An upright post guides a small plastic slider that lifts and lowers a sampling probe. The post stands in a plastic block and has a cap on top.

Datum: the block's top face, z up.
- Block: a hole of 10.91, 22 deep.
- Slider: bore 11.2, running dry between z 0 and z 174.
- Cap: underside at z 176, with a hole of 9.0, 10.5 deep. The cap's top is at z 191.

Both ends must stay put without loose parts. The slider's drive pulls on the cap and the post with 13 N at most, but a careless hand may push the cap's top sideways with 60 N. The post stands over open samples in dilute acid fumes, so no metal. Price matters, but this is not the cheapest class of instrument. 800 a year; tell me if the hand load can't be met.

It can be met, with a post of PEEK. The neighbours fix the diameter at 11. 60 N at 191 above the block is 11.5 N m, which is 88 MPa at the block's face. PPSU bears about 70, so a post of it would hold 48 N. That is 12 N short. PEEK bears about 100 and holds 68 N at the same size, at a higher price, and it stands dilute acid too. The lower knurl is kept to the last 10 mm, where it can't notch the section at the block's face.

Because that section is the weakest, no step is turned there. The post enters the block at its full 11 mm, 0.09 tight in the hole. Only the top is turned down, to 9.09 over 10 mm, for a press fit in the cap; the lever there is short, and the step sets the cap's height.

It starts as ground rod, which gives the slider its running surface. It is faced to 208, chamfered 0.5 and knurled at both ends for grip.

The model, in build123d:

```python
"""Z post, of PEEK. The origin is the middle of its lower end, 22 below the block's top face; z is up."""

from build123d import *

ARM_Z = 191
Z_TRAVEL = 151
OVERTRAVEL = 2
BLOCK_TOP = 20
POST_D = 11
PRESS = 0.09  # interference of fits in plastics
POST_DEPTH = 22
POST_SPIGOT = 9
POST_IN_CAP = 10
SLIDER_H = 21
TOP_GAP = 2
SLIDER_Z = ARM_Z + BLOCK_TOP + Z_TRAVEL
Z_CAP_Z = SLIDER_Z + SLIDER_H + OVERTRAVEL + TOP_GAP
POST_Z = ARM_Z + BLOCK_TOP - POST_DEPTH
POST_L = Z_CAP_Z + POST_IN_CAP - POST_Z
Z = Vector(0, 0, 1)
UP = (Align.CENTER, Align.CENTER, Align.MIN)


def facing(at, way, x_way=None):
    """The place at a point whose z runs along way."""
    return Location(Plane(Vector(at), x_dir=x_way, z_dir=way))


def rod(at, way, d, length, mode=Mode.ADD):
    with Locations(facing(at, way)):
        Cylinder(d / 2, length, align=UP, mode=mode)


with BuildPart() as post:
    rod((0, 0, 0), Z, POST_D, POST_L - POST_IN_CAP)  # both ends are knurled, the lower one only up to z = 10
    rod((0, 0, POST_L), -Z, POST_SPIGOT + PRESS, POST_IN_CAP)
    chamfer(post.edges().group_by(Axis.Z)[0] + post.edges().group_by(Axis.Z)[-1], 0.5)

result = post.part
```
